- Job: the turning output of a powered arm joint; it joins reducer, bearing and limb.
- Datum: joint axis and the limb's mating face; heights run into the joint.
- Limb: 40.2 mm bore, six M4 screws on a 60 mm circle from 30°, and a 3 mm dowel at radius 29, 0°.
- Reducer cup: face at height 3, bore 11, boss 23, six M4 on a 17 mm circle.
- Bearing: outer ring 66 x 8, starting at height 8, to be clamped.
- Clamping ring at height 16: six M2.5 on 71.5 from 30°, and two 3 mm dowels on that circle at ±70°.
- Fixed parts inside: a 54 mm ring down to height 6.5, and screw heads within 49.7 mm down to 4.85.
- A 2 mm sensor rod stands on the axis. A cover with a 78.2 mm bore surrounds the part.
- Loads: 33 N m of torque, 26 N m of tilt.
- 200 a year.

Reducer, bearing and limb must share one axis, so I turn the part from 7075 and mill the rest.

The bearing seat is 7.8 mm deep for an 8 mm ring. The clamping ring therefore presses on the bearing and not on the flange. A 39.98 mm spigot centres the limb and a 10.98 mm pilot centres the cup. Outside the cup's 23 mm boss the floor drops 1.5 mm, so only the boss bears.

At the limb screws, 33 N m / 0.030 m = 1.1 kN is shared by six M4, each with 6 mm of thread.

Weight comes off where no screw needs metal. Six flutes leave a 2 mm wall round the bearing, five pockets lie between the limb screws, and a groove inside the spigot leaves a 1.5 mm floor. The sixth pocket is left out because the limb's dowel sits there. Its hole is 2.98 mm, for a press fit. The outside is 77 mm, clear of the cover.

CAD program (CadQuery, mm):

```python
"""Output flange. z = 0 is the spigot's end and the limb's mating face is at z = 3, so z is the brief's height plus 3."""

import math
import cadquery as cq

PITCH = {2.5: 0.45, 3: 0.5, 4: 0.7, 5: 0.8, 6: 1, 10: 0.75, 16: 1}
SPIGOT_D, OUTPUT_PCD, OUTPUT_START, OUTPUT_FACE, FLANGE_R = 40, 60, 30, 3, 38.5
OUTPUT_DOWEL = (29, 0)
BEARING_OD = 66
BEARING_B = 8
BEARING_Z = 11
BEARING_TOP = BEARING_Z + BEARING_B
CLAMP_PCD = 71.5
CLAMP_THREAD = 7.5
CLAMP_NIP = 0.2  # the seat is this much shorter than the bearing, whose ring may be 0.12 under size
DOWEL_ANGLE = 70
RING_DOWEL = 3
CUP_Z = 6
CUP_BOSS = 23
CUP_PILOT = 11
CUP_PCD = 17
FLANGE_FLOOR, FLANGE_ROOM, CUP_RELIEF = CUP_Z + 1.5, 52, 1.5
SPIGOT_GROOVE_R, SPIGOT_GROOVE_W = 15.5, 6
FLUTE_R, FLUTE_W, FLUTE_Z, FLUTES = 39, 8, 6, [(-20, 20), (40, 60), (100, 140), (160, 200), (220, 260), (300, 320)]
POCKET_R, POCKET_W, POCKET_ARC, POCKET_Z, POCKET_ANGLES = 33.5, 12, 11, 7.5, range(60, 360, 60)  # between the output's screws
ROD_HOLE = 2.02
PILOT_PLAY = 0.02
DOWEL_SEAT, RING_DOWEL_SEAT = 2.98, 2.99  # press fits for dowels 3 m6; the lighter one lies in the thin wall round the bearing
OUTPUT_FLANGE = [(0, 0), (SPIGOT_D / 2 - 0.01, 0, 0.5), (SPIGOT_D / 2 - 0.01, OUTPUT_FACE), (FLANGE_R, OUTPUT_FACE, 0.4), (FLANGE_R, BEARING_TOP - CLAMP_NIP, 0.3),
                 (BEARING_OD / 2, BEARING_TOP - CLAMP_NIP, 0.4), (BEARING_OD / 2, BEARING_Z), (BEARING_OD / 2 - 2, BEARING_Z), (BEARING_OD / 2 - 2, BEARING_Z - 2),
                 (FLANGE_ROOM / 2, BEARING_Z - 2), (FLANGE_ROOM / 2, FLANGE_FLOOR), (0, FLANGE_FLOOR)]


def sin(a):
    return math.sin(math.radians(a))


def cos(a):
    return math.cos(math.radians(a))


def ring_of(pcd, count=6, start=0):
    return [(pcd / 2 * cos(start + 360 * k / count), pcd / 2 * sin(start + 360 * k / count)) for k in range(count)]


RING_DOWELS = [(CLAMP_PCD / 2 * cos(a), CLAMP_PCD / 2 * sin(a)) for a in (-DOWEL_ANGLE, DOWEL_ANGLE)]
OUTER_CLAMP_SCREWS = ring_of(CLAMP_PCD, 6, 30)
OUTPUT_SCREWS = ring_of(OUTPUT_PCD, 6, OUTPUT_START)


def broken(profile):
    """The corners of a turned profile, with a chamfer at each that has a third size."""
    out = []
    for k, p in enumerate(profile):
        if len(p) == 2:
            out.append(p)
            continue
        for q in (profile[k - 1], profile[(k + 1) % len(profile)]):
            f = p[2] / math.dist(p[:2], q[:2])
            out.append((p[0] + (q[0] - p[0]) * f, p[1] + (q[1] - p[1]) * f))
    return out


def post(d, z0, z1, at=((0, 0),)):
    return cq.Workplane("XY", origin=(0, 0, z0)).pushPoints(at).circle(d / 2).extrude(z1 - z0)


def flat_ring(inner, outer, z0, z1):
    return cq.Workplane("XY", origin=(0, 0, z0)).circle(outer / 2).circle(inner / 2).extrude(z1 - z0)


def arc_slot(radius, width, start, end, z0, z1):
    """A round-ended slot along an arc about the z axis."""
    def at(r, a, along=0):
        return (r * cos(a) - along * sin(a), r * sin(a) + along * cos(a))

    inner, outer, middle = radius - width / 2, radius + width / 2, (start + end) / 2
    return (
        cq.Workplane("XY", origin=(0, 0, z0))
        .moveTo(*at(outer, start))
        .threePointArc(at(outer, middle), at(outer, end))
        .threePointArc(at(radius, end, width / 2), at(inner, end))
        .threePointArc(at(inner, middle), at(inner, start))
        .threePointArc(at(radius, start, -width / 2), at(outer, start))
        .close()
        .extrude(z1 - z0)
    )


def scallop(radius, width, start, end, depth):
    """What an end mill leaves that comes in from outside, runs along an arc and goes out again."""
    cutter = arc_slot(radius, width, start, end, 0, depth)
    way_in = cq.Workplane("XY").box(width, width, depth, centered=(False, True, False)).translate((radius, 0, 0))
    for a in (start, end):
        cutter = cutter.union(way_in.rotate((0, 0, 0), (0, 0, 1), a))
    return cutter


flange = cq.Workplane("XZ").polyline(broken(OUTPUT_FLANGE)).close().revolve(360, (0, 0, 0), (0, 1, 0))
for inner, z in ((CUP_PILOT - PILOT_PLAY, CUP_Z), (CUP_BOSS, CUP_Z - CUP_RELIEF)):
    flange = flange.cut(flat_ring(inner, FLANGE_ROOM, z, FLANGE_FLOOR))
for start, end in FLUTES:
    flange = flange.cut(arc_slot(FLUTE_R, FLUTE_W, start, end, FLUTE_Z, FLUTE_Z + BEARING_TOP))
flange = (
    flange
    .cut(flat_ring(2 * SPIGOT_GROOVE_R - SPIGOT_GROOVE_W, 2 * SPIGOT_GROOVE_R + SPIGOT_GROOVE_W, 0, OUTPUT_FACE))
    .cut(post(ROD_HOLE, 0, FLANGE_FLOOR))
    .cut(post(4, 0, CUP_Z, ring_of(CUP_PCD)))
    .cut(post(4, OUTPUT_FACE, BEARING_Z, OUTPUT_SCREWS))
    .cut(post(DOWEL_SEAT, OUTPUT_FACE, BEARING_Z, [OUTPUT_DOWEL]))
)
for a in POCKET_ANGLES:
    flange = flange.cut(scallop(POCKET_R, POCKET_W, a - POCKET_ARC, a + POCKET_ARC, POCKET_Z))
flange = (
    flange
    .cut(post(2.5, BEARING_TOP - CLAMP_THREAD, BEARING_TOP, OUTER_CLAMP_SCREWS))
    .cut(post(2.5 - PITCH[2.5], BEARING_TOP - CLAMP_THREAD - 1.5, BEARING_TOP, OUTER_CLAMP_SCREWS))
    .cut(post(RING_DOWEL_SEAT, BEARING_Z, BEARING_TOP, RING_DOWELS))
    .cut(post(RING_DOWEL - 0.2, BEARING_Z - 1, BEARING_TOP, RING_DOWELS))
)

result = flange
```
